We need the soft contact edge for the front and the rear of a service robot, 300 pieces a year.

Datum: floor and axle middle. It is carried by a steel band from 31 to 73 high that follows a bowed outline: half width 212, 287 ahead of the axle in the middle, bow radius 622, corners R48. The band ends 198 ahead of the axle. A tape switch, 15 high and 3 thick, is stuck along it between 45 and 60.

The robot's skirt lies 8 outside the band. Its opening is 77 high, and the ends slant from 163 ahead of the axle at 27 high to 195 at 76 high. Its upper corners, between top and ends, are rounded R21. You may stand up to 20 proud of the skirt at the ends and 5 at the sides.

A touch must trip the switch within 1 mm. At 0.1 m/s the robot then needs another 10 mm before anything hard is reached.

The touch must reach the switch at once and the rubber must then keep giving. A solid section would do the first and not the second. So I mould a hollow skin of EPDM, 2.5 thick, with one rib of 2.5 along its middle. The rib ends at the switch's face, trips it, and then folds.

In the middle the outer face lies 310 ahead of the axle, 15 proud of the skirt, with 17.5 mm of hollow between skin and switch. At the sides it is only 3 proud, so the 10 mm of give holds ahead and astern, not sideways.

Two lips overlap the band by 6 at its top and bottom edges and are glued there. The back stays open between them, so that the core can come out; the lips are peeled over it. The mould opens along the robot and parts at the skin's inner edge, which keeps flash off the visible face. The slanted ends face back and their grooves lie across the opening, so both would lock it. A cheek on each side forms them and draws sideways first; its joint leaves a fine line ahead of the grooves.

The outer edges are rounded, 8 below and 6 above. Three shallow grooves mark each slanted end.

The part in CadQuery (millimetres):

```python
"""Bumper."""

import math
import cadquery as cq

BASE_X, BASE_Y, BOW_R, CORNER_R = 220, 295, 630, 56  # the skirt's half width and half length, the ends' bow, the corners
BUMPER_Z, BUMPER_TOP, BUMPER_EDGES = 27, 76, (8, 6)  # its lower and upper edge are round
BUMPER_X, BUMPER_Y, BUMPER_BOW_R, BUMPER_CORNER_R = 223, 310, 570, 64  # nearly flush along the sides
BUMPER_FOOT_Y, BUMPER_TOP_Y, BUMPER_END_R = 164, 196, 20  # its ends slant
GROOVE, GROOVE_PITCH, GROOVE_DEPTH = (32, 5), 15, 1  # three run beside each end
EDGE_SWITCH_Z, EDGE_SWITCH_H, EDGE_SWITCH_T = 45, 15, 3
BUMPER_WALL, BUMPER_LIP = 2.5, 6  # a hollow skin, glued by two lips; its rib trips the edge switch within 1, then folds, and ahead or astern it gives 11 or more before anything hard meets the obstacle
BAND_Z = 31
BAND_TOP = 73
BUMPER_IN = 8


def polar(r, angle, at=(0, 0)):
    return at[0] + r * math.cos(math.radians(angle)), at[1] + r * math.sin(math.radians(angle))


def bowed(x, y, bow, corner, z):
    """Straight sides, bowed ends, round corners."""
    cx = x - corner
    rise = math.sqrt((bow - corner) ** 2 - cx**2)
    cy = y - bow + rise
    angle = math.degrees(math.atan2(rise, cx))  # where the corner runs into the bow
    mx, my = polar(corner, angle / 2, (cx, cy))
    tx, ty = polar(corner, angle, (cx, cy))
    return (
        cq.Workplane("XY", origin=(0, 0, z))
        .moveTo(x, -cy)
        .lineTo(x, cy)
        .threePointArc((mx, my), (tx, ty))
        .threePointArc((0, y), (-tx, ty))
        .threePointArc((-mx, my), (-x, cy))
        .lineTo(-x, -cy)
        .threePointArc((-mx, -my), (-tx, -ty))
        .threePointArc((0, -y), (tx, -ty))
        .threePointArc((mx, -my), (x, -cy))
        .close()
    )


def plan(inset=0, z=0):
    """The base's outline at a height."""
    return bowed(BASE_X - inset, BASE_Y - inset, BOW_R - inset, CORNER_R - inset, z)


def band(outer, inner, z, height):
    """A wall that follows the skirt between two insets."""
    return plan(outer, z).extrude(height).cut(plan(inner, z).extrude(height))


def bumper_room(gap):
    """All that lies ahead of the bumper's slanted ends and below its top."""
    slant = (BUMPER_TOP_Y - BUMPER_FOOT_Y) / (BUMPER_TOP - BUMPER_Z)
    return (
        cq.Workplane("YZ")
        .polyline([
            (-2 * BASE_Y, 0),
            (gap + slant * BUMPER_Z - BUMPER_FOOT_Y, 0),
            (gap * (1 - slant / 2) - BUMPER_TOP_Y, BUMPER_TOP + gap),
            (-2 * BASE_Y, BUMPER_TOP + gap),
        ])
        .close()
        .extrude(2 * BASE_X, both=True)
        .edges("|X").edges(">Z").edges(">Y")
        .fillet(BUMPER_END_R + gap)
    )


def bumper_plan(inset, z=0):
    return bowed(BUMPER_X - inset, BUMPER_Y - inset, BUMPER_BOW_R - inset, BUMPER_CORNER_R - inset, z)


def bumper_slab(inset):
    slab = bumper_plan(inset, BUMPER_Z + inset).extrude(BUMPER_TOP - BUMPER_Z - 2 * inset)
    for end, r in zip(("<Z", ">Z"), BUMPER_EDGES):
        slab = slab.faces(end).edges().fillet(r - inset)
    return slab


def bumper_hollow():
    """Open toward the band between the two lips, and parted by the rib."""
    middle = EDGE_SWITCH_Z + EDGE_SWITCH_H / 2
    hollow = bumper_slab(BUMPER_WALL)
    for low, high in ((BUMPER_Z, BAND_Z + BUMPER_LIP), (BAND_TOP - BUMPER_LIP, BUMPER_TOP)):
        hollow = hollow.cut(plan(BUMPER_IN - BUMPER_WALL, low).extrude(high - low))
    rib = band(BASE_Y - BUMPER_Y, BUMPER_IN - EDGE_SWITCH_T, middle - BUMPER_WALL / 2, BUMPER_WALL)
    return hollow.cut(rib).intersect(bumper_room(-BUMPER_WALL))


def bumper_body():
    grooves = (
        cq.Workplane("YZ")
        .pushPoints([(-(BUMPER_FOOT_Y + BUMPER_TOP_Y) / 2 - k * GROOVE_PITCH, (BUMPER_Z + BUMPER_TOP) / 2 + 1) for k in (1, 2, 3)])
        .slot2D(*GROOVE, angle=math.degrees(math.atan2(BUMPER_TOP - BUMPER_Z, BUMPER_FOOT_Y - BUMPER_TOP_Y)))
        .extrude(2 * BASE_X, both=True)
        .cut(bumper_plan(GROOVE_DEPTH).extrude(BUMPER_TOP))
    )
    return bumper_slab(0).cut(grooves)


result = (
    bumper_body()
    .cut(plan(BUMPER_IN).extrude(2 * BUMPER_TOP))
    .cut(bumper_hollow())
    .intersect(bumper_room(0))
)
```
